A small tracked robot drives each track through a gearmotor and a toothed belt. This part carries the gearhead's turn to the belt pinion. 100 are needed a year. Distances run along the axis from the housing's outer face, outward positive.

- Gearhead shaft: 5.98 mm, with a flat 2.48 mm from its axis; it ends at −7.5. A 4 mm access hole in the housing points at the flat at −12.7.
- Two 15 × 24 × 5 bearings fill the housing from −10 to 0. Behind them the bore is 22.4 mm, free back to −16.5.
- Pinion: inner face at +5.5, 9.4 mm long, 10 mm bore, 27.8 mm over the teeth, with two 3.05 mm holes on a 17 mm circle. An M3 screw comes through it from outside and ends at +2.7.
- The belt's back runs at radius 14.9 and needs guiding on its inner edge.
- Peak load: 2 N m, with 140 N of belt pull at +10.1.

The belt pulls outside both bearings, so the outer one carries 140 × 17.6 / 5 = 493 N before belt preload.

It is turned from 7075 in two chuckings; the harder alloy suits the small M3 threads. A 14.98 mm journal slides into both bearings and is bonded there with retaining compound: the belt's pull stands still while the journal turns, so dry inner rings would creep on it. A 17.6 mm shoulder touches only the inner ring and keeps the larger 26 mm body 0.8 mm off the housing.

The 6 mm bore is 9 mm deep, which leaves 1 mm beyond the shaft's end. An M3 cross hole lines up with the access hole, for a set screw on the flat. That screw alone would hold little more than the 2 N m peak, and would work loose as the drive reverses, so the shaft is also bonded into the bore with retaining compound: 110 mm² × 10 N/mm² × 3 mm = 3.3 N m.

A 9.96 mm pilot centres the pinion. Two 3 mm pins at radius 8.5 carry 2000 / 8.5 / 2 = 118 N each, so the end screw only clamps. The 31 mm rim stands 0.6 mm above the belt's back and guides its inner edge.

CAD program (CadQuery, mm):

```python
"""Face flange. The track actuator's output face.
Z points outward from the flange's inner end, which lies 15.5 inside the housing's outer face. Names that end in _Y are distances from the robot's centre plane."""

import cadquery as cq

FIT = 0.04
LEAD_IN = 0.4
SHOULDER_CHAMFER = 0.2
RIM_CHAMFER = 0.325
JOURNAL = 0.01
PITCH = {2.5: 0.45, 3: 0.5, 4: 0.7, 5: 0.8}  # ISO coarse threads
DRIVE_BEARING = (15, 24, 5)
HOUSING_END_Y = 84
FACE_Y = 68.5
SET_SCREW_Y = 71.3
PINION_Y = 89.5
PINION_RIM = 31
PINION_PILOT = 10
DRIVE_PIN_R = 8.5

seat, face, journal = HOUSING_END_Y - FACE_Y, PINION_Y - FACE_Y, DRIVE_BEARING[0] - 2 * JOURNAL
journal_r, rim_r, pilot_r = journal / 2, PINION_RIM / 2, (PINION_PILOT - FIT) / 2

# Turned body, with its outer corners chamfered
flange = (
    cq.Workplane("XZ")
    .polyline([
        (0, 0),
        (journal_r - LEAD_IN, 0), (journal_r, LEAD_IN),
        (journal_r, seat),
        (8.8 - SHOULDER_CHAMFER, seat), (8.8, seat + SHOULDER_CHAMFER),
        (8.8, seat + 0.8),
        (13 - LEAD_IN, seat + 0.8), (13, seat + 0.8 + LEAD_IN),
        (13, face - 1.3),
        (rim_r - RIM_CHAMFER, face - 1.3), (rim_r, face - 1.3 + RIM_CHAMFER),
        (rim_r, face - RIM_CHAMFER), (rim_r - RIM_CHAMFER, face),
        (pilot_r, face),
        (pilot_r, face + 3 - LEAD_IN), (pilot_r - LEAD_IN, face + 3),
        (0, face + 3),
    ])
    .close()
    .revolve(360, (0, 0), (0, 1))
)

# Shaft bore
flange = flange.faces("<Z").workplane().hole(6, 9)
flange = flange.faces("<Z").edges(cq.selectors.RadiusNthSelector(0)).chamfer(LEAD_IN)

# Blind M3 thread that takes 6.5 of the screw's length
flange = (
    flange.faces(">Z").workplane()
    .cboreHole(3 - PITCH[3], 3, 6.5 + 2 * PITCH[3], 6.5 + 5 * PITCH[3])
)

# Drive pins
flange = (
    flange.copyWorkplane(cq.Workplane("XY", origin=(0, 0, face)))
    .pushPoints([(DRIVE_PIN_R, 0), (-DRIVE_PIN_R, 0)])
    .hole(3, 3.2)
)

# Set screw
set_screw = (
    cq.Workplane("ZX", origin=(0, DRIVE_BEARING[0] / 2, SET_SCREW_Y - FACE_Y))
    .circle(3 / 2)
    .extrude(-DRIVE_BEARING[0] / 2)
)

result = flange.cut(set_screw)
```
